This end of a robot's vacuum gripper seals on the work and lifts it.

- Datum: the free end of the gripper's stem, on its axis. The barbed stem runs 14.5 mm upwards from there, with three 11.5 mm barbs on a 10.5 mm root and an air hole of up to 7 mm, which must stay unthrottled.
- At rest, the work face lies at most 45 mm below the datum.
- The sealing rim is 40 mm across; the work is smooth over 45 mm.
- At 0.5 bar below ambient it holds a 27 N pull and raises 0.3 kg by 20 mm.
- Pressed down 20 mm without vacuum, it pushes back with 20 N at most.
- It follows faces tilted 30 degrees either way.
- It is changed by hand, without tools.
- It rubs on cardboard at 0 to 60 °C, leaves no black marks and is violet throughout.
- 50,000 a year.

Sealing, lifting and springing back can all be done by one elastic wall, so this is a single injection moulding in TPU of 65 Shore A, which resists rubbing and takes the colour.

Five folds at 6 mm pitch close by about 3.4 mm each, and the domed lip adds 3 mm, which makes the 20 mm. The top fold's mean diameter of 23.7 mm carries 22 N at 0.5 bar; stretch in the folds takes up the rest of the 27 N.

Flanks of 0.8 to 1.0 mm keep the push near 14 N by estimate. Solid hoops in the waists help the folds stay round.

The folds widen downwards from 28 to 34.8 mm, so the mould core's ridges meet ever wider waists as it is drawn out.

A 10 mm bore in an 18 mm neck grips the barbs with about 44 N. It ends on a 1 mm ledge above an 8 mm throat. The lip thins to 0.25 mm at its edge to follow the work.

CAD program (FreeCAD, mm):

```python
"""Cup. Origin at the centre of the lip's sealing plane, Z up; the brief's datum, the stem's free end, meets the ledge at z = 38.2."""

import FreeCAD as App
import Part
from FreeCAD import Vector
from math import cos, radians, sin, sqrt, tan

HEIGHT = 53.2
NECK_D = 18
BORE_D = 10  # plain push-on seat, stretched over the barbed stem of a G1/4 or G3/8 cup fitting
BORE_DEPTH = 15  # ends on the ledge that stops the stem
THROAT_D = 8  # air way under the ledge
THROAT_LENGTH = 2.5
NECK_BLEND_R = 3
SHOULDER_ANGLE = 25
ROOF_ANGLE = 20  # inside of the shoulder
FOLDS = 5
FOLD_PITCH = 6
TOP_CREST_Z = 33.3
TOP_CREST_D = 28
CREST_D_STEP = 1.7  # each fold is so much wider than the one above
TOP_FLANK_ANGLE = 2
UNDER_FLANK_ANGLE = 45
WALLS = (0.8, 1, 1, 1, 1)  # of each fold from the top; the shoulder braces the first
BEAD_R = 0.5  # rounded rim of each crest
BEAD_CREASE_ANGLE = 125  # round the top bead from outward: where the shoulder runs into it
BEAD_HEEL_ANGLE = -100  # round each bead from outward: where the under flank leaves it
WAIST_R = 0.8
WAIST_INSIDE_RADII = (1.1, 0.7, 0.5, 0.5, 0.8)  # from the top; each waist strips over the core with under 50% of stretch
CREST_INSIDE_R = 0.7
LIP_D = 40
LIP_EDGE = 0.25
LIP_ROOT_Z = 4  # where the lip's back meets the lowest flank
LIP_DOME_R = 22
LIP_LAND = 0.6  # flat sealing land under the rim
LIP_ROOT_INSIDE_Z = 3.5
LEDGE_Z = HEIGHT - BORE_DEPTH
ROOF_Z = LEDGE_Z - THROAT_LENGTH


def way(angle):
    """Unit vector in the half section (radius, height), so many degrees up from outward."""
    return Vector(cos(radians(angle)), 0, sin(radians(angle)))


def meet(a, angle_a, b, angle_b):
    """Where the line through a meets the line through b, each at its angle."""
    u, v = way(angle_a), way(angle_b)
    return a + u * ((b - a).cross(v).y / u.cross(v).y)


def on_bead(fold, angle, radius=BEAD_R):
    """A point round the bead of a fold, counted from the top."""
    centre = Vector((TOP_CREST_D + fold * CREST_D_STEP) / 2 - BEAD_R, 0, TOP_CREST_Z - fold * FOLD_PITCH)
    return centre + way(angle) * radius


def top_flank(fold, depth=0):
    """Point and angle of a fold's nearly level top flank, depth under the outside."""
    return on_bead(fold, 90 - TOP_FLANK_ANGLE, BEAD_R - depth), -TOP_FLANK_ANGLE


def under_flank(fold, depth=0):
    """Point and angle of a fold's sloping underside, depth under the outside."""
    return on_bead(fold, BEAD_HEEL_ANGLE) + way(UNDER_FLANK_ANGLE + 90) * depth, UNDER_FLANK_ANGLE


def line(start, end):
    """Straight edge."""
    return Part.LineSegment(start, end).toShape()


def arc(start, middle, end):
    """Arc edge through three points."""
    return Part.Arc(start, middle, end).toShape()


def rounded(before, corner, after, radius):
    """Start, middle and end of the arc that rounds a corner between two straight lines."""
    u, v = (before - corner).normalize(), (after - corner).normalize()
    half = u.getAngle(v) / 2
    setback = radius / tan(half)
    middle = corner + (u + v).normalize() * (radius / sin(half) - radius)
    return corner + u * setback, middle, corner + v * setback


def lip_arcs(waist, end, radius):
    """Three points each of the lowest waist's fillet and of the lip's dome, which runs on to end."""
    chord = end - waist
    inward = Vector(chord.z, 0, -chord.x).normalize()
    dome_centre = (waist + end) * 0.5 + inward * sqrt(LIP_DOME_R**2 - (chord.Length / 2) ** 2)

    # the fillet's centre is one radius off the flank and one radius off the dome
    flank = way(UNDER_FLANK_ANGLE)
    offset = waist + way(UNDER_FLANK_ANGLE - 90) * radius - dome_centre
    along = offset.dot(flank)
    setback = -along + sqrt(along**2 - offset.dot(offset) + (LIP_DOME_R + radius) ** 2)
    centre = dome_centre + offset + flank * setback

    start = waist + flank * setback
    foot = dome_centre + (centre - dome_centre).normalize() * LIP_DOME_R
    fillet_middle = centre + ((start + foot) * 0.5 - centre).normalize() * radius
    dome_middle = dome_centre + ((foot + end) * 0.5 - dome_centre).normalize() * LIP_DOME_R
    return (start, fillet_middle, foot), (foot, dome_middle, end)


def outside_section():
    """Half section of the outer form: neck, shoulder, beaded folds and the back of the lip."""
    crease = on_bead(0, BEAD_CREASE_ANGLE)
    neck_top = Vector(NECK_D / 2, 0, HEIGHT)
    neck_foot = meet(Vector(NECK_D / 2, 0, 0), 90, crease, -SHOULDER_ANGLE)
    bead_starts = [crease] + [top_flank(fold)[0] for fold in range(1, FOLDS)]
    waists = [meet(*under_flank(fold), *top_flank(fold + 1)) for fold in range(FOLDS - 1)]
    waists.append(meet(*under_flank(FOLDS - 1), Vector(0, 0, LIP_ROOT_Z), 0))
    rim = Vector(LIP_D / 2, 0, LIP_EDGE)

    blend = rounded(neck_top, neck_foot, crease, NECK_BLEND_R)
    edges = Part.makePolygon(
        [rim, Vector(LIP_D / 2, 0, 0), Vector(0, 0, 0), Vector(0, 0, HEIGHT), neck_top, blend[0]]
    ).Edges
    edges += [arc(*blend), line(blend[2], crease)]
    for fold in range(FOLDS):
        heel = under_flank(fold)[0]
        edges.append(arc(bead_starts[fold], on_bead(fold, 0), heel))
        if fold < FOLDS - 1:
            waist = rounded(heel, waists[fold], bead_starts[fold + 1], WAIST_R)
            edges += [line(heel, waist[0]), arc(*waist), line(waist[2], bead_starts[fold + 1])]
        else:
            waist, dome = lip_arcs(waists[fold], rim, WAIST_R)
            edges += [line(heel, waist[0]), arc(*waist), arc(*dome)]
    return Part.Face(Part.Wire(edges))


def chamber_section():
    """Half section of the vacuum chamber: roof, inside of the folds and the lip's sealing face."""
    eave = Vector(BORE_D / 2, 0, ROOF_Z)
    ceilings = [(eave, -ROOF_ANGLE)] + [top_flank(fold, WALLS[fold]) for fold in range(1, FOLDS)]
    floors = ceilings[1:] + [(Vector(0, 0, LIP_ROOT_INSIDE_Z), 0)]
    crests = [meet(*under_flank(fold, WALLS[fold]), *ceilings[fold]) for fold in range(FOLDS)]
    waists = [meet(*under_flank(fold, WALLS[fold]), *floors[fold]) for fold in range(FOLDS)]
    land = Vector(LIP_D / 2 - LIP_LAND, 0, 0)

    points = [eave] + [point for pair in zip(crests, waists) for point in pair]
    radii = [radius for waist_r in WAIST_INSIDE_RADII for radius in (CREST_INSIDE_R, waist_r)]
    edges = Part.makePolygon([land, Vector(0, 0, 0), Vector(0, 0, ROOF_Z), eave]).Edges
    last = eave
    for i in range(1, len(points) - 1):
        bend = rounded(points[i - 1], points[i], points[i + 1], radii[i - 1])
        edges += [line(last, bend[0]), arc(*bend)]
        last = bend[2]
    waist, dome = lip_arcs(waists[-1], land, WAIST_INSIDE_RADII[-1])
    edges += [line(last, waist[0]), arc(*waist), arc(*dome)]
    return Part.Face(Part.Wire(edges))


outside = outside_section().revolve(Vector(0, 0, 0), Vector(0, 0, 1), 360)
chamber = chamber_section().revolve(Vector(0, 0, 0), Vector(0, 0, 1), 360)
bore = Part.makeCylinder(BORE_D / 2, BORE_DEPTH, Vector(0, 0, LEDGE_Z))
throat = Part.makeCylinder(THROAT_D / 2, HEIGHT)
cup = outside.cut(chamber).cut(bore).cut(throat)

result = cup
Part.show(result)
```
